A ring-shaped current transformer round each pole's bar powers a breaker's electronic trip unit. This is its magnetic core; three are fitted to a breaker, 6,000 a year.

- Primary: one bar, 80 x 30, carrying 3,200 A at 50 Hz.
- Secondary: 3,200 turns, 1 A, wound round the core by hand or shuttle. The trip unit runs on 24 V.
- On a fault of up to 100 kA the core should saturate, to spare the electronics.
- Core and winding together share a space centred on the bar: inside 86 x 36, outside 98 x 72, and 17 deep along the bar.
- The turns need about equal room inside and outside the ring.
- It is varnished with its winding and cast in resin.

The core only has to supply power, not measure, so a small section that saturates early is right. At 50 Hz, 3,200 turns and 1.8 T, 24 V needs about 19 mm² of iron. A build of 3 mm and a width of 10 gives 30 mm², good for some 36 V. The winding itself takes some 22 V at 1 A when hot. Full load would thus ask for 46 V, so the core already saturates late in each half wave. About four fifths of the current still reaches the trip unit, some 17 W at 24 V. On a fault the core saturates far sooner, as the electronics want.

It is wound from grain-oriented strip and bonded. The flux then follows the grain all round and crosses no joint. A closed ring suits, since the bar is slid through later.

The ring is a rounded rectangle, 89 x 52 inside and 95 x 58 outside. That leaves about 1530 mm² for the turns within it and 1550 outside. Most of the wire lies above and below the bar, where the space is deep. The corners have a 5 mm inner radius, so that the strip bends without a kink. Along the bar, 3.5 mm stays free on each side for the wire. Every turn crosses there, so the winding can grow only 3.5 mm deep above and below the bar, and 1.5 mm beside it. That gives about 790 mm², or 0.25 mm² a turn: at best a 0.4 mm wire, of some 16 Ω cold and 22 Ω at 100 °C. At full load it carries nearly 8 A/mm² and sheds nearly 20 W into the resin, beside a hot bar. A cast transformer must therefore pass a heat run at 3,200 A before the series is made.

CAD program (build123d, mm):

```python
"""Transformer core. The bar's axis is y; the space for core and winding reaches from y = 2 to y = 19."""

from build123d import *

ZERO = (0, 0)
CT_SKIN = 2
CT_CORE = (89, 52)
CT_BUILD = 3
CT_STRIP = 10
CT_PARTING = 19


def pads(points, width, height, r=0):
    with BuildSketch() as s, Locations(*points):
        RectangleRounded(width, height, r) if r else Rectangle(width, height)
    return s.sketch


def prism(plane, sketch, length, mode, taper):
    if not taper:
        return extrude(plane * sketch, length, mode=mode)
    drafted = extrude(sketch, abs(length), taper=taper, mode=Mode.PRIVATE)
    return add(plane * (drafted if length > 0 else drafted.mirror(Plane.XY)), mode=mode)


def along_y(sketch, y0, y1, mode=Mode.ADD, taper=0):
    """Extrudes a sketch in (x, z)."""
    return prism(Plane.XZ.offset(-y0), sketch, y0 - y1, mode, taper)


def transformer_band(thickness, y0, y1, mode=Mode.ADD):
    """A ring of that thickness, centred on the middle of the core's build."""
    (w, h), outer, inner = CT_CORE, CT_BUILD + thickness, CT_BUILD - thickness
    along_y(pads([ZERO], w + outer, h + outer, 5 + outer / 2) - pads([ZERO], w + inner, h + inner, 5 + inner / 2), y0, y1, mode)


def core_ring(mode=Mode.ADD):
    middle = (CT_SKIN + CT_PARTING) / 2
    transformer_band(CT_BUILD, middle - CT_STRIP / 2, middle + CT_STRIP / 2, mode)


with BuildPart() as p:
    core_ring()

result = p.part
```
